- Holds the upper end of a drone's rear leg against side loads.
- Datum: body axis, y forward, z up, in mm.
- The leg's post is upright, 10 wide and 24 long with corners of 4 radius, centred at (0, -471). It is pushed in from below and drawn up by two screws against a tray whose underside is at z = -29.
- Behind: a firewall, front face at y = -496.
- Below: the curved belly, outside at z = -46 at y = -470 and rising aft to -33 at y = -520; wall 1. Its opening for the post is 11 × 25, centred on it.
- The foot touches the ground at z = -255. Worst side scrape: 40 N there.
- The leg must come out for replacement.
- -20 to 40 °C, 120 a year.

40 N at the foot acts about 210 mm below the belly, so the socket must resist 8.4 N·m. Only some 16 mm of height is free between belly and tray. The post therefore presses with about 1,050 N on the upper half and as much on the lower, 8 mm apart. The post's rounded corners leave 16 mm of flat side. Over 16 × 8 mm each, that is 8.2 MPa, which solid PA12 bears easily.

The load has to leave through glue, so I fill the corner with a block 32 mm wide and 41 mm long. It bonds to the tray above, the firewall behind and the belly below. The underside follows the belly's double curve with 0.15 mm for glue. That shape is why I print it in nylon powder; milling it would cost more for 120 pieces.

The hole is 10.3 × 24.3 mm: 0.15 mm a side lets a new leg slide in. Over 16 mm of height, that play alone would let the foot swing about 4 mm to each side. The two screws, which draw the post flat against the tray, keep it from rattling, so they must be tight.

The part in CadQuery (millimetres):

```python
"""Socket for the rear leg, a fin. Bonded between tray, firewall and belly; it takes the leg's side loads"""

import math
import cadquery as cq

BOND = 0.15  # glue between the belly and the socket
PLY = 3
THICK_PLY = 4
POD_WALL = 1.0
NOSE_DOME = 190
POD_ROWS = [  # y, half width, height, depth, fullness above and below
    (548, 90, 48, 82, 2.7, 2.4), (335, 92, 51, 84, 3.0, 2.5), (250, 95, 56, 89, 3.2, 2.6), (140, 95, 60, 91, 3.2, 2.7),
    (0, 92, 60, 91, 2.6, 2.8), (-120, 87, 58, 88, 2.2, 2.8), (-230, 82, 53, 82, 2.3, 2.8), (-330, 74, 47, 73, 2.4, 2.6),
    (-410, 63, 40, 61, 2.4, 2.4), (-470, 49, 34, 46, 2.2, 2.2), (-520, 35, 30, 33, 2, 2), (-575, 25, 25, 25, 2, 2),
]
FIN_Y = -471
FIN_POST = (10, 24)
FIREWALL_Y = -498
AVIONICS_FLOOR = -26


def ring(y, half, below, above, fullness, slope, side):
    """A section across Y: widest at z = 0, leaning in from there by the draft; side keeps one half, which reaches a little past z = 0."""
    edges, mid = [], -0.3 * side
    for high, power in zip((above - mid, -below - mid), fullness):
        lean = min(slope * abs(high), 0.6 * half)
        turns = [k * math.pi / 400 for k in range(401)]
        rise = [abs(math.sin(t)) ** (2 / power) if 0 < k < 400 else 0 for k, t in enumerate(turns)]
        fine = [cq.Vector((half - lean * r) * math.copysign(abs(math.cos(t)) ** (2 / power), math.cos(t)), y, mid + high * r) for t, r in zip(turns, rise)]
        run = [0.0]
        for a, b in zip(fine, fine[1:]):
            run.append(run[-1] + (b - a).Length)
        points = [fine[0]]
        for k in range(1, 12):
            s = run[-1] * k / 12
            i = sum(r <= s for r in run) - 1
            points.append(fine[i] + (fine[i + 1] - fine[i]) * ((s - run[i]) / (run[i + 1] - run[i])))
        points.append(fine[-1])
        ways = [cq.Vector(-lean, 0, way * high).normalized() * (run[-1] / 12) for way in (1, -1)]
        edges.append(cq.Edge.makeSpline(points, tangents=ways, parameters=list(range(13)), scale=False))
    if side:
        edges = [edges[side < 0], cq.Edge.makeLine(cq.Vector(-half, y, mid), cq.Vector(half, y, mid))]
    return cq.Wire.assembleEdges(edges)


def evened(rows, count):
    """Rows at even steps, on curves that pass through the given ones without overshoot."""
    steps = [math.hypot(b[0] - a[0], max(abs(v - u) for u, v in zip(a[1:4], b[1:4]))) for a, b in zip(rows, rows[1:])]
    rates = [[(v - u) / h for u, v in zip(a, b)] for a, b, h in zip(rows, rows[1:], steps)]
    slopes = [rates[0], *([2 * p * q / (p + q) if p * q > 0 else 0 for p, q in zip(a, b)] for a, b in zip(rates, rates[1:])), rates[-1]]
    out = []
    for i in range(count):
        s, k = i * sum(steps) / (count - 1), 0
        while k < len(steps) - 1 and s > steps[k]:
            s, k = s - steps[k], k + 1
        t, h = s / steps[k], steps[k]
        out.append([(1 + 2 * t) * (1 - t) ** 2 * a + t * (1 - t) ** 2 * h * p + t * t * (3 - 2 * t) * b + t * t * (t - 1) * h * q for a, b, p, q in zip(rows[k], rows[k + 1], slopes[k], slopes[k + 1])])
    return out


def streamline(rows, wall=0.0, dome=0, side=0, count=40):
    """A smooth body along y through rows from front to back, its front rounded over dome; with wall, the room inside it."""
    rows = [(-y, *rest) for y, *rest in rows]
    if wall:
        near = [(rows[max(k - 1, 0)], rows[min(k + 1, len(rows) - 1)]) for k in range(len(rows))]
        rows = [(r[0], *(r[i] - wall * math.hypot(1, (b[i] - a[i]) / (b[0] - a[0])) for i in (1, 2, 3)), *r[4:]) for r, (a, b) in zip(rows, near)]
        rows[0], rows[-1] = (rows[0][0] + (wall if dome else -0.5), *rows[0][1:]), (rows[-1][0] + 0.5, *rows[-1][1:])
    if dome:
        x, *sizes, upper, lower = rows[0]
        rows = [(x + (dome - wall) * (1 - math.sqrt(1 - f * f)), *(f * s for s in sizes), upper, lower) for f in (0.08, 0.2, 0.3, 0.4, 0.5, 0.6, 0.7, 0.8, 0.87, 0.93, 0.97, 0.99, 1)] + rows[1:]
    return cq.Solid.makeLoft([ring(-x, half, below, above, n, math.tan(math.radians(2)), side) for x, half, above, below, *n in evened(rows, count)])


def pod_body(wall=0.0, side=0):
    return streamline(POD_ROWS, wall, NOSE_DOME, side)


top = AVIONICS_FLOOR - PLY
back = FIREWALL_Y + THICK_PLY / 2
front = FIN_Y + FIN_POST[1] / 2 + 4

post = (
    cq.Workplane("XY", origin=(0, FIN_Y, top))
    .rect(FIN_POST[0] + 0.3, FIN_POST[1] + 0.3)
    .extrude(-30)
    .edges("|Z")
    .fillet(4.15)
)
socket = (
    cq.Workplane("XY", origin=(0, (back + front) / 2, top))
    .rect(32, front - back)
    .extrude(-30)
    .cut(post)
    .intersect(cq.Workplane(obj=pod_body(POD_WALL + BOND, -1)))
)

result = socket
```
